- Closes the open face of a round plastic hinge drum at a patient's knee, so that fingers, hair and bedding stay away from the axle and its clip.
- Drum, from its axis: the rim is 44 mm inside and about 49.5 mm outside. Two posts, level with the rim, stand at ±17 mm on one diameter, each with a 2.4 mm pilot hole 9.5 mm deep.
- The axle's tip ends 0.5 mm below the rim.
- No load but knocks and a leaning hand. It comes off for service.
- Wiped with disinfectant several times a day.
- 900 a year. The drum is black.

Nothing here calls for a shaped part: the axle stays below the rim, so a flat disc closes the drum. I cut it by laser from 3 mm black acetal sheet. That needs no mould, and acetal stands wiping and doesn't crack round a screw as a brittle sheet might.

The disc is 49.5 mm across, flush with the drum's rim, so no edge catches bedding. It rests on the rim and on both posts, and a leaning hand can't push it in.

Two 3.2 mm holes, 34 mm apart, pass 2.9 mm tapping screws. A 9.5 mm screw goes through 3 mm of lid and bites 6.5 mm into the post, short of the pilot hole's end.

The part in CadQuery (millimetres):

```python
"""Hinge lid."""

import cadquery as cq

DRUM_D = 50
LID_T = 3
LID_SCREWS = [(-17, 0), (17, 0)]

result = (
    cq.Workplane("XY")
    .circle((DRUM_D - 0.5) / 2)
    .pushPoints(LID_SCREWS)
    .circle(3.2 / 2)
    .extrude(LID_T)
)
```
